A webcam shows that it is on by a small light under its lenses, but the LED sits on a board at the back of the head. This part brings the light forward. Datum: the bezel's rear face, forward positive.

- Bezel: 2.0 thick, with an opening 3.54 × 1.44, rounded at the ends, which the light should fill.
- Window glass: inner face at +2.0; it must not be pushed off.
- A metal plate from −20.9 to −22.5 has a Ø2.3 hole on the same axis. The part is already fixed to the bezel when it enters this hole blind, from the front.
- LED board: face at −25.1, with the LED standing on it.
- Fixed to the bezel's back, where an area of 6 × 3 is free.
- No load beyond its own weight; warm surroundings inside the head.
- Yearly need: 200,000.

Light has to travel 26 mm past the cameras and come out as a short bar. One moulded piece of polycarbonate does both, and it stands the warmth of the head.

The rear is a round rod of Ø1.8. It passes the plate's Ø2.3 hole with 0.25 mm all round and ends 1.1 mm from the board, which leaves room for the LED. A 0.3 mm chamfer on its end finds the hole when the bezel goes on blind.

The front is a rounded bar, 3.3 × 1.2 mm, which fills the bezel's opening but for 0.12 mm a side. It stops 0.05 mm short of the glass, so it cannot lift the window.

Between them a collar, 5.7 × 2.8 mm and 1.2 mm thick, lies against the bezel's back. It sets the depth, gives the adhesive its area and takes the mould's gate, away from both ends that pass light. The mould parts along the rod's axis.

The model, in FreeCAD:

```python
"""Light guide. From the LED on the head board to the window; its axis is Y. Forward is -Y, and the bezel's rear face lies at Y = -13.7."""

import FreeCAD as App
import Part
from FreeCAD import Vector

FACE_Y = 16.5
WINDOW_T = 0.7
BORDER_Y = -FACE_Y + 0.1 + WINDOW_T
LIGHT_W = 3.3
LIGHT_H = 1.2
LIGHT_ROD_D = 1.8
MOUTH_Y = 13.7
HEAD_BOARD_Y = 11.4


def slot(width, height, length):
    """Slot across the axis, from the bezel's rear face along Y by length."""
    r = height / 2
    c = width / 2 - r
    y = -MOUTH_Y
    a, b = Vector(-c, y, -r), Vector(c, y, -r)
    d, e = Vector(c, y, r), Vector(-c, y, r)
    wire = Part.Wire([
        Part.LineSegment(a, b).toShape(),
        Part.Arc(b, Vector(c + r, y, 0), d).toShape(),
        Part.LineSegment(d, e).toShape(),
        Part.Arc(e, Vector(-c - r, y, 0), a).toShape(),
    ])
    return Part.Face(wire).extrude(Vector(0, length, 0))


light = slot(LIGHT_W, LIGHT_H, BORDER_Y + MOUTH_Y + 0.05)
flange = slot(LIGHT_W + 2.4, LIGHT_H + 1.6, 1.2)
rod_length = MOUTH_Y + HEAD_BOARD_Y - 1.1
rod = Part.makeCylinder(LIGHT_ROD_D / 2, rod_length, Vector(0, -MOUTH_Y, 0), Vector(0, 1, 0))
guide = flange.fuse([light, rod]).removeSplitter()

rod_end = rod_length - MOUTH_Y
end_edges = [e for e in guide.Edges if e.BoundBox.YMin > rod_end - 0.1]
guide = guide.makeChamfer(0.3, end_edges)

result = guide
Part.show(result)
```
